Each finger of a robot hand bends on a knuckle link, between two of these cheeks. The link swings sideways to spread the finger, and a steel rope to each cheek pulls it.

Datum: the bending axis where it crosses the link's flat side. Out is away from the link, down is toward the wrist.

The link has holes for M2 screws 8.2 and 12.7 mm down. The finger turns with a 5.05 mm aluminium sleeve that ends 2.5 mm out, under a screw with a 7 mm washer that must turn freely. The 0.5 mm rope comes from the palm bone, 28.5 mm down and 3.7 mm out, and ends in a crimped ferrule, 2 mm across and 2.4 mm long. It swings 16° each way as the finger spreads.

At stall the rope pulls with 37 N, and the two cheeks share 57 N from the hinge. Four fingers, two cheeks each, ten hands: 80 a year.

The cheek is a hinge eye and a rope anchor in one, so I give it a thin tab and a thick end.

The eye is 11 mm across and 3 mm thick, with a 5.35 mm bore. A recess 0.8 mm deep takes the washer and leaves it 0.3 mm of play. A 0.3 mm chamfer leaves 1.9 mm of bore to bear: half of 57 N on 5 × 1.9 mm is 3 MPa.

The tab is 8 mm wide and 2.5 mm thick, with a recess for both screw heads. Below it the end thickens to 4.5 mm to hold the ferrule. The ferrule's pocket opens toward the link, whose side then shuts it in. It bears on a ring 2 mm across round a 1.2 mm hole: 37 N on 2 mm² is 18 MPa.

The rope leaves over a bell mouth of 6 mm radius that leans 12° outward and flares 18°, which covers its 16° swing.

PA12 powder printing forms pocket and mouth directly. The cheek is symmetrical, so one shape fits both sides.

The model, in CadQuery:

```python
"""Knuckle cheek. A spread tendon enters its end through a bell mouth; the link's side shuts the ferrule in."""

import math
import cadquery as cq

BUTTON = {2: (3.5, 1.3, 1.3), 3: (5.7, 1.65, 2)}  # button heads, M3 to ISO 7380: across, high, key
WASHER_D = {2: 5, 3: 7}
CLEAR = {2: 2.3, 3: 3.3}
RUN = 0.3
GRIP, LEAD_IN = 0.05, 0.3  # the sleeve's oversize, by which the finger grips it, and the chamfer that leads it into the cheek's bore
KNUCKLE_L = 24
LUG_R, LUG_T = 5.5, 3
INNER_X = 4.6
OUTER_X = INNER_X + RUN
TAB_T = 2.2
TAB_HOLES = (8.2, 12.7)
CHEEK_W = 8
CHEEK_L = 21
CHEEK_EYE = 17
CHEEK_END = (4.5, 3, 8)  # a knuckle cheek's square end: thick, long, and where it has run out
CHEEK_THROAT, CHEEK_SLANT, CHEEK_FLARE, FERRULE_SEAT = (7, 4.8), 12, 18, 0.8  # a spread tendon goes into that end, and swings 16 degrees each way; (x, z) from the middle of the link's spread pivot, KNUCKLE_L below the bending axis
FERRULE = (2, 2.4)
WASHER_SINK = 0.8
SLEEVE_D = 5  # the finger's bore, into which the sleeve is pressed
SLEEVE_HOLE = SLEEVE_D + GRIP + RUN
SIDE_HOLE = (1.5, 1.2, 9.6)
TENDON_HOLE = 1.2
WIDE_FLARE_R = 6  # the curve of the bell mouth over which the tendon slides
CHEEK_WAY = cq.Location((0, CHEEK_THROAT[1] - KNUCKLE_L, CHEEK_THROAT[0] - OUTER_X), (1, 0, 0), 90 - CHEEK_SLANT)  # in a cheek, with z the way out


def bell_mouth(d, angle, neck, radius, reach=1):
    """A hole that rises to z = 0 and flares out above it, so that a rope leaves it over a curve and not over an edge."""
    def on_curve(a):
        return d / 2 + radius * (1 - math.cos(a)), radius * math.sin(a)

    a = math.radians(angle)
    x, z = on_curve(a)
    rim = (x + reach * math.sin(a), z + reach * math.cos(a))
    return (
        cq.Workplane("XZ")
        .moveTo(d / 2, 0)
        .threePointArc(on_curve(a / 2), (x, z))
        .lineTo(*rim)
        .lineTo(0, rim[1])
        .lineTo(0, -neck)
        .lineTo(d / 2, -neck)
        .close()
        .revolve(360, (0, 0, 0), (0, 1, 0))
    )


thick, long, run_out = CHEEK_END
pocket = FERRULE[0] + RUN

# The tab lies on z = 0, along -y, and thickens to the square end.
tab = (
    cq.Workplane("YZ")
    .polyline([
        (0, 0),
        (-CHEEK_L, 0),
        (-CHEEK_L, thick),
        (long - CHEEK_L, thick),
        (run_out - CHEEK_L, LUG_T - 0.5),
        (0, LUG_T - 0.5),
    ])
    .close()
    .extrude(CHEEK_W / 2, both=True)
    .edges("|Z").edges("<Y").fillet(1)
)

# The sleeve's bore, with its lead-in at z = 0.
bore = (
    cq.Workplane("XZ")
    .polyline([
        (0, 0),
        (SLEEVE_HOLE / 2 + LEAD_IN, 0),
        (SLEEVE_HOLE / 2, LEAD_IN),
        (SLEEVE_HOLE / 2, LUG_T),
        (0, LUG_T),
    ])
    .close()
    .revolve(360, (0, 0, 0), (0, 1, 0))
)

# The lug, with the washer's sink and the sleeve's bore.
cheek = (
    cq.Workplane("XY")
    .circle(LUG_R).extrude(LUG_T)
    .faces(">Z").edges().chamfer(0.5)
    .union(tab)
    .cut(bore)
    .cut(
        cq.Workplane("XY", origin=(0, 0, LUG_T - WASHER_SINK))
        .circle(WASHER_D[3] / 2 + RUN).extrude(WASHER_SINK)
    )
)

# In a cheek, for its two screws.
screws = cq.Workplane("XY").pushPoints([(0, -y) for y in TAB_HOLES]).circle(CLEAR[2] / 2).extrude(LUG_T)
head_w = BUTTON[2][0] + RUN
recess = (
    cq.Workplane("XY", origin=(0, -sum(TAB_HOLES) / 2, TAB_T))
    .slot2D(TAB_HOLES[1] - TAB_HOLES[0] + head_w, head_w, 90)
    .extrude(LUG_T)
)
cheek = cheek.cut(screws).cut(recess)

# The tendon's way out, and the ferrule's pocket, open to the link's side.
mouth = bell_mouth(TENDON_HOLE, CHEEK_FLARE, FERRULE_SEAT + 1, WIDE_FLARE_R)
seat = (
    cq.Workplane(cq.Plane(CHEEK_WAY * cq.Location((0, 0, -FERRULE_SEAT))))
    .center(0, -LUG_T / 2)
    .slot2D(LUG_T + pocket, pocket, 90)
    .extrude(-FERRULE[1] - RUN)
)
eye = cq.Workplane("XY", origin=(0, -CHEEK_EYE, 0)).circle(SIDE_HOLE[0] / 2).extrude(thick)
cheek = cheek.cut(cq.Workplane(obj=mouth.val().moved(CHEEK_WAY))).cut(seat).cut(eye)

result = cheek
```
